Inside our carrier's steel hull, the side wall needs backing where a 6 mm gusset meets it outside, 73 to 175 mm above the hull floor. A wheel can push up with 5.2 kN, 112 mm out from the wall.

Measure from the floor and the wall's inner face. A lip 256 mm up reaches 27 mm inward; both folds have 5 mm inside radius. The battery's side is 53 mm from the wall.

The part also carries a welded seat block for the battery's hold-down bar: 25 mm square, 10 mm thick, top at 230 mm, centre 37.5 mm from the wall. It is tapped M8 through after welding, and its screw ends 2 mm below it. The bar's end stops 27.5 mm from the wall.

Cooling air runs along the hull; leave it at least 3,000 mm². We need 400 a year.

The gusset's push should pass straight through the wall, so I stand a plate edge-on behind it: 6 mm S235, the gusset's own thickness, laser-cut and welded in.

It is 50 mm deep, leaving 3 mm to the battery, and 255.5 mm high, leaving 0.5 mm under the lip. Its two wall-side corners are cut off by 6 mm to clear the 5 mm fold radii.

At 220 mm the plate steps back to a 25 mm neck. The step carries the seat block, and the neck clears the end of the hold-down bar by 2.5 mm. A notch 10 mm wide and 10 mm deep under the block gives room for the tap and the screw's tip.

Four upright slots, 40 x 24 mm at 50 mm pitch, pass the air: 4 x 836 = 3,344 mm². They lie on the middle line, so a 13 mm strip remains on each side, where the plate works hardest in bending.

CAD program (CadQuery, mm):

```python
"""Hull rib."""

import cadquery as cq

HULL_T = 5
HULL_Z = 162
HULL_TOP = 428
FLOOR_Z = HULL_Z + HULL_T
POST = 25
PAD_T = 10
RIB_W = 50
RIB_T = 6
RIB_SLOT = (40, 24)
RIB_SLOT_PITCH = 50
BATTERY = (260, 520, 220)
MAT_T = 3
CUSHION_FITTED = 7
BATTERY_Z = FLOOR_Z + MAT_T
TIE_Z = BATTERY_Z + BATTERY[2] + CUSHION_FITTED

top, step, corner = HULL_TOP - HULL_T - FLOOR_Z - 0.5, TIE_Z - PAD_T - FLOOR_Z, HULL_T + 1

profile = [(-RIB_W, 0), (-corner, 0), (0, corner), (0, top - corner), (-corner, top), (POST - RIB_W, top),
           (POST - RIB_W, step), (-RIB_W, step)]
rib = cq.Workplane("XY").polyline(profile).close().extrude(RIB_T / 2, both=True)

# room for the tap
notch = (
    cq.Workplane("XY")
    .box(10, 20, RIB_T)
    .edges("|Z")
    .fillet(2)
    .translate((POST / 2 - RIB_W, step, 0))
)

slots = (
    cq.Workplane("XY")
    .center(-RIB_W / 2, step / 2 - 5)
    .rarray(1, RIB_SLOT_PITCH, 1, 4)
    .slot2D(*RIB_SLOT, angle=90)
    .extrude(RIB_T / 2, both=True)
)

result = rib.cut(notch).cut(slots)
```
